- Job: one jaw and handle of hand tile nippers; 50,000 a year. Dust, damp hands.
- Datum: pivot axis at the joint plane; x right, y toward the jaw, z to the front (mm). It turns from +9.5° (open) to -1.5° (shut).
- Opposite lever, behind z = 0. Open, its 2 mm high shoulder bears on a plane 12.7 from the pivot, normal 20° above x; its rim bears along 51° to x, from (-15.5, 1) down. Shut, both meet mid-tool, y = -45.
- Rivet: 7.5 tail, ending in an 11 wide, 90° cone flush at z = 5.5.
- Carbide tip 20 x 8 x 2: edge at (-2, 34), z -5.5 to 14.5, face falling leftward at 51°.
- Spring: 6.8 end bore, seat (7.8, -44.5), axis pointing left and 10° down, 23 N.
- Soft sleeve below y = -49.5.
- Load: 300 N at y = -130, 1,150 N at the edge.

The lever has to be 20 mm deep at the tip and slim in the hand, so I forge it in C45, harden it to about 44 HRC and paint it black. The cheek is 5.5 mm thick and the handle 7.5 mm, joined by ramps, with 5° draft and 1.5 mm edge radii. At the sleeve's mouth the handle is 12.7 mm wide and sees about 140 MPa (300 N x 80.5 mm).

The spring post is forged on the parting plane. At 7 mm it is gripped by the 6.8 mm coil, and its milled flat end is the closing stop. The tip's step has a back wall and a ledge, with 0.1 mm for braze, so the bite presses the tip home.

Lap, shoulder and the flat under the rim are milled together with the pivot hole, because they set the swing. The lap's root has a 1 mm radius against cracking, and the rim a 1 mm chamfer to clear the opposite root. The countersink is forged. A shallow diamond recess marks the jaw's root.

The model, in CadQuery:

```python
"""Front lever."""

import cadquery as cq
from math import cos, radians, sin, tan

OPEN = 9.5
SWING = 22  # degrees from open to shut, edges from 15.2 to 2.2 apart
DRAFT, EDGE_R, BLEND_R = 5, 1.5, 2.5
OUTLINE = [(4.5, 38, 3), (-18, 38, 25), (-28.5, 35, 3.5), (-28.5, 0.5, 34), (3, -18.5, 25),  # jaw, lower edge of the cheek
           (19.5, -109, 60), (13, -152, 50), (17, -168.5, 15), (22.5, -178, 2.5),  # inside of the handle, its end
           (25, -167.5, 15), (23, -152, 70), (28.5, -114, 80),  # outside of the handle
           (15, 10, 23), (-13, 17, 5)]  # upper edge of the cheek, throat
CHEEK, HANDLE = 5.5, 3.75  # thickness of a cheek, and half the thickness of a handle
JAW_FRONT, SHELF, ROOT = 14.5, 8.5, 2  # heights of the jaw's face, its shelf and its root beside the lap
JAW_SLANT, JAW_RAMP, SHELF_RAMP = 5, (29.5, 22), (19.5, 17)  # ramps run from y to y, at a slant
ROOT_SLANT, ROOT_RAMP, NECK_RAMP = 20, (18.5, 13.5), (-22, -38)
BACK_CENTRE, BACK_WIDTH = (-8, 3), 21  # the ellipse (x, z) that rounds the jaw's back
DIAMOND, DIAMOND_DEPTH, DIAMOND_DRAFT = [(-12.5, 14.5, 3), (-23.5, 9, 2), (-13.5, -3, 2), (-5.5, 6, 2)], 1, 50
POST_D, POST_LENGTH, POST_SEAT, POST_TILT = 7, 7.4, (7.8, -44.5), 10
EDGE, SLOPE, EDGE_ANGLE = (-2, 34), 51, 80  # cutting edge; the jaw's inner slope; the wedge
CROWN, CROWN_KNEE, CROWN_FALL, CROWN_R = 35.2, -19, 17, 60
THROAT, THROAT_R = (-11, 16), (6, 4.5)
JAW = [(CROWN_KNEE - 15, CROWN - 15 * tan(radians(CROWN_FALL)), 0), (CROWN_KNEE, CROWN, CROWN_R),
       (EDGE[0] + (CROWN - EDGE[1]) / tan(radians(SLOPE)), CROWN, 0),
       (THROAT[0], EDGE[1] - (EDGE[0] - THROAT[0]) * tan(radians(SLOPE)), THROAT_R[0]), (*THROAT, THROAT_R[1]), (0, THROAT[1], 0)]
TIP_WIDTH = 8
TIP_THICK = 2
BRAZE = 0.1
SEAT = cq.Location((*EDGE, 0), (0, 0, 1), SLOPE)  # x up the slope, y into the jaw
LAP_GAP, LAP_END = 0.02, -21
LAP_R, RIM_TURN, RIM_RUN_OUT = 1, 40, 10  # radius at the lap's root, and the way of the chamfer on this cheek's rim that clears the opposite root
FLAT_TURN, FLAT_X, FLAT_DEPTH, FLAT_LENGTH, STOP_SPAN = 20, 12.7, ROOT + 0.7, 40, (-18, -9)  # x out of the flat, y along it
SHOULDER_TURN = radians(2 * OPEN + FLAT_TURN)
SHOULDER = [(y * sin(SHOULDER_TURN) - FLAT_X * cos(SHOULDER_TURN), FLAT_X * sin(SHOULDER_TURN) + y * cos(SHOULDER_TURN))
            for y in STOP_SPAN] + [(-12, 7.5), (-7.2, 11.8)]
STOP = cq.Location((0, 0, 0), (0, 0, 1), SWING / 2 - OPEN) * cq.Location((0, POST_SEAT[1] - 1, 0))  # the posts butt on flat ends as the closing stop
TAIL_D = 7.5
SINK_D = 11
SINK_DEPTH = 2


def rounded(corners):
    """The sketch through corners (x, y, radius)."""
    s = cq.Sketch().polygon([(x, y) for x, y, _ in corners + corners[:1]])
    for x, y, r in corners:
        if r:
            s = s.reset().vertices(cq.selectors.NearestToPointSelector((x, y, 0))).fillet(r)
    return s.reset()


def half(*views):
    """What one die forms: the drafted outline under side views (slant, rows of (y, height)), with its edge rounded."""
    body = cq.Workplane("XY").placeSketch(rounded(OUTLINE)).extrude(JAW_FRONT + 1, taper=DRAFT)
    for slant, (first, *bends, last) in views:
        above = rounded([(*first, 0), *[(*b, BLEND_R) for b in bends], (*last, 0), (last[0], 20, 0), (first[0], 20, 0)])
        body = body.cut(
            cq.Workplane("YZ", origin=(-60, 0, 0)).placeSketch(above).extrude(120)
            .rotate((0, 0, 0), (0, 0, 1), slant)
        )
    walls = body.faces().filter(lambda f: abs(f.normalAt().z) < 0.2)
    return walls.edges().filter(lambda e: min(v.Z for v in e.Vertices()) > 1).fillet(EDGE_R)


def ramp(span, before, after, start, end):
    """A side view from y = start to end that changes its height over span."""
    return [(start, before), (span[0], before), (span[1], after), (end, after)]


def forging():
    """The trimmed forging, with its cheek in front."""
    jaw = ramp(JAW_RAMP, JAW_FRONT, SHELF, 50, 0)
    front = half((JAW_SLANT, jaw[:-1] + ramp(SHELF_RAMP, SHELF, CHEEK, 50, -10)[1:]), (0, ramp(NECK_RAMP, CHEEK, HANDLE, 0, -200)))
    back = half((ROOT_SLANT, ramp(ROOT_RAMP, CHEEK, ROOT, 50, -10)), (0, ramp(NECK_RAMP, ROOT, HANDLE, 0, -200)))

    # rounded back of the jaw
    back_plane = cq.Workplane("XZ", origin=(BACK_CENTRE[0], 0, BACK_CENTRE[1]))
    back_waste = back_plane.moveTo(-15, 10).rect(30, 20).extrude(-50).cut(
        cq.Workplane("XZ", origin=(BACK_CENTRE[0], 0, BACK_CENTRE[1]))
        .ellipse(BACK_WIDTH, JAW_FRONT - BACK_CENTRE[1]).extrude(-50)
    )

    # spring post
    post = (
        cq.Workplane("XY")
        .moveTo(POST_LENGTH, 0)
        .lineTo(POST_LENGTH, POST_D / 2)
        .lineTo(POST_D / 2 - POST_LENGTH, POST_D / 2)
        .tangentArcPoint((-POST_LENGTH, 0), relative=False)
        .close()
        .revolve(360, (0, 0, 0), (1, 0, 0))
        .rotate((0, 0, 0), (0, 0, 1), POST_TILT)
        .translate((*POST_SEAT, 0))
    )

    # diamond recess, and the countersink for the rivet's tail
    diamond = (
        cq.Workplane("XY").placeSketch(rounded(DIAMOND)).extrude(DIAMOND_DEPTH, taper=DIAMOND_DRAFT)
        .mirror("XY").translate((0, 0, CHEEK))
    )
    sink = cq.Solid.makeCone(SINK_D / 2 - SINK_DEPTH, SINK_D / 2, SINK_DEPTH, pnt=cq.Vector(0, 0, CHEEK - SINK_DEPTH))

    return front.union(back.mirror("XY")).cut(back_waste).union(post).cut(diamond).cut(sink)


def jaw_waste():
    """What is cut off round crown, slope and throat."""
    outline = rounded(JAW + [(10, THROAT[1], 0), (10, 45, 0), (JAW[0][0], 45, 0)])
    return cq.Workplane("XY", origin=(0, 0, -20)).placeSketch(outline).extrude(40)


def lap_waste():
    """What is cut off for the lap. A bite at either end of the edges bends one lap's root open, so both are rounded."""
    return (
        cq.Workplane("XY", origin=(0, 0, LAP_GAP / 2))
        .moveTo(*SHOULDER[1])
        .threePointArc(SHOULDER[2], SHOULDER[3])
        .lineTo(SHOULDER[3][0], 20)
        .lineTo(25, 20)
        .lineTo(25, LAP_END)
        .lineTo(SHOULDER[0][0], LAP_END)
        .lineTo(*SHOULDER[0])
        .close()
        .extrude(-10)
        .faces(">Z").edges().fillet(LAP_R)
    )


def rim_waste():
    """Beside the cheek's rim, on its lap: along the flat, round the pivot, and straight on."""
    r, start = FLAT_X + LAP_R, -FLAT_LENGTH / 2 - LAP_R
    way = (
        cq.Workplane("XY", origin=(0, 0, LAP_GAP / 2))
        .moveTo(r, start)
        .lineTo(r, 0)
        .tangentArcPoint((r * cos(radians(RIM_TURN)), r * sin(radians(RIM_TURN))), relative=False)
        .polarLine(RIM_RUN_OUT, 90 + RIM_TURN)
        .wire()
    )
    return (
        cq.Workplane(cq.Plane(origin=(r, start, LAP_GAP / 2), xDir=(0, 0, 1), normal=(0, 1, 0)))
        .polygon(4, 4 * LAP_R)
        .sweep(way)
        .rotate((0, 0, 0), (0, 0, 1), FLAT_TURN)
    )


def lever():
    """The forging with its jaw, tip seat, lap and both stops milled, and its nose ground with the tip."""
    # step for the tip
    step = (
        cq.Workplane(cq.Plane(SEAT))
        .moveTo(-TIP_WIDTH - BRAZE, TIP_THICK + BRAZE - 5)
        .box(2 * TIP_WIDTH, 5, 40, centered=(False, False, True))
    )
    # the tip's bevel runs on over the nose
    bevel = (
        cq.Workplane(cq.Plane(SEAT * cq.Location((0, 0, 0), (0, 0, 1), 90 - EDGE_ANGLE)))
        .box(TIP_THICK, TIP_WIDTH, 40, centered=(False, False, True))
    )
    # end of the post
    post_end = cq.Workplane(cq.Plane(STOP)).moveTo(-POST_D / 2, 0).box(POST_D, 2 * POST_D, 40)
    # flat of the opening stop
    flat = (
        cq.Workplane("XY")
        .moveTo(FLAT_X, 0)
        .box(5, FLAT_LENGTH, FLAT_DEPTH, centered=(False, True, False))
        .rotate((0, 0, 0), (0, 0, 1), FLAT_TURN)
    )
    return (
        forging()
        .cut(jaw_waste())
        .cut(step)
        .cut(bevel)
        .cut(post_end)
        .cut(lap_waste())
        .cut(flat)
        .cut(rim_waste())  # chamfer of the rim
    )


result = lever().cut(cq.Workplane("XY", origin=(0, 0, -20)).circle(TAIL_D / 2).extrude(40))
```
